The hood is the roof over a flail rotor. It holds back stones thrown at 47 m/s and carries the rubber that closes the front and rear.

Positions in mm from the rotor's axis:
- Flail tips: radius 148, over a width of 750. Keep at least 10 clear.
- Side plates: inner faces 786 apart; they close both ends.
- Front curtain: eight M6 screws at a pitch of 107, on a line 341 ahead and 37 up.
- Rear flap: six M6 screws at a pitch of 144, on a line 179 behind and 29 below.
- A proximity switch points forward from 183 behind and 41 up. It must see steel within 8.
- A belt housing stands 206 behind.

Outdoors, in wet grass. Build rate: 300 a year.

One folded sheet leaves no seams for stones to open, so the hood is a single 3 mm S235 blank, about 740 × 786, with seven bends along its width. Flat facets suit a press brake, and the side plates can be cut to follow the outline and welded on.

The two roof facets lie 163 mm from the axis on the outside and 160 inside, which keeps 12 mm to the flail tips. Ahead of them the hood drops to a nearly level shelf that reaches 333 mm forward. A short facet turns it down into a lip, which slopes down and back and carries the curtain's screws.

At the rear, a steep facet passes 177 mm behind the axis at the switch's height. The gap is 6 mm, inside its range of 8, and the steel needs no separate target. The last facet ends 45 mm below the axis and takes the flap. All fourteen screw holes are 6.6 mm and laser-cut before folding.

The model, in FreeCAD:

```python
"""Hood. The origin is on the rotor's axis, midway between the side plates; +x is rearward, +y is up and z runs across."""

import math
import FreeCAD as App
import Part
from FreeCAD import Vector

CLEAR = {4: 4.5, 6: 6.6, 8: 9, 10: 11, 12: 13.5}  # ISO 273 clearance holes


def polar(centre, radius, degrees):
    return (centre[0] + radius * math.cos(math.radians(degrees)), centre[1] + radius * math.sin(math.radians(degrees)))


def heading(a, b):
    return math.degrees(math.atan2(b[1] - a[1], b[0] - a[0]))


def toward(a, b, distance):
    return polar(a, distance, heading(a, b))


HOOD_W = 786
HOOD_T = 3
HOOD = [(-335, 20), (-348, 56), (-333, 72), (-204, 77), (-84, 156), (36, 167), (148, 105), (184, 25), (178, -45)]
CURTAIN_SCREWS = 8
CURTAIN_PITCH = 107
CURTAIN_SCREW_DROP = 20
FLAP_SCREWS = 6
FLAP_PITCH = 144


def rounded(points, radii):
    """Closed loop of edges through the points, each corner rounded by its radius."""
    knots = []
    for k, (p, radius) in enumerate(zip(points, radii)):
        if not radius:
            knots.append((p, None, p))
            continue
        back, on = (points[k - 1] - p).normalize(), (points[(k + 1) % len(points)] - p).normalize()
        half = back.getAngle(on) / 2
        reach = radius / math.tan(half)
        knots.append((p + back * reach, p + (back + on).normalize() * (radius / math.sin(half) - radius), p + on * reach))
    edges = []
    for k, (start, middle, end) in enumerate(knots):
        if middle is not None:
            edges.append(Part.Arc(start, middle, end).toShape())
        edges.append(Part.LineSegment(end, knots[(k + 1) % len(knots)][0]).toShape())
    return edges


def polygon(points, radii):
    return Part.Face(Part.Wire(rounded(points, radii)))


def pierce(shape, diameter, points, along, reach=6):
    """Holes through the sheet that lies within reach of each point."""
    along = Vector(*along)
    return shape.cut([Part.makeCylinder(diameter / 2, 2 * reach, Vector(*p) - along * reach, along) for p in points])


def folded(points, t, radius):
    """Section of a folded sheet: one face runs through the points, and the metal lies to its right."""
    points = [Vector(*p) for p in points]
    ways = [(b - a).normalize() for a, b in zip(points, points[1:])]
    pairs = list(zip([ways[0], *ways], [*ways, ways[-1]]))
    other = [p + (a + b).cross(Vector(0, 0, 1)) * (t / (1 + a.dot(b))) for p, (a, b) in zip(points, pairs)]
    outer = [a.cross(b).z < 0 for a, b in pairs[1:-1]]
    return polygon(points + other[::-1], [0, *(radius + t * o for o in outer), 0, 0, *(radius + t * (not o) for o in outer[::-1]), 0])


LIP_WAY = heading(HOOD[1], HOOD[0])
LIP_SCREW = polar(HOOD[1], CURTAIN_SCREW_DROP, LIP_WAY)
CURTAIN_ROW, FLAP_ROW = ([(k - (count - 1) / 2) * pitch for k in range(count)] for count, pitch in ((CURTAIN_SCREWS, CURTAIN_PITCH), (FLAP_SCREWS, FLAP_PITCH)))
FLAP_WAY, FLAP_SCREW = heading(*HOOD[-2:]), toward(HOOD[-1], HOOD[-2], 16)

section = folded(HOOD, HOOD_T, HOOD_T)
section.translate(Vector(0, 0, -HOOD_W / 2))
hood = section.extrude(Vector(0, 0, HOOD_W))
hood = pierce(hood, CLEAR[6], [(*LIP_SCREW, z) for z in CURTAIN_ROW], polar((0, 0), 1, LIP_WAY + 90))
hood = pierce(hood, CLEAR[6], [(*FLAP_SCREW, z) for z in FLAP_ROW], polar((0, 0), 1, FLAP_WAY + 90))

result = hood
Part.show(result)
```
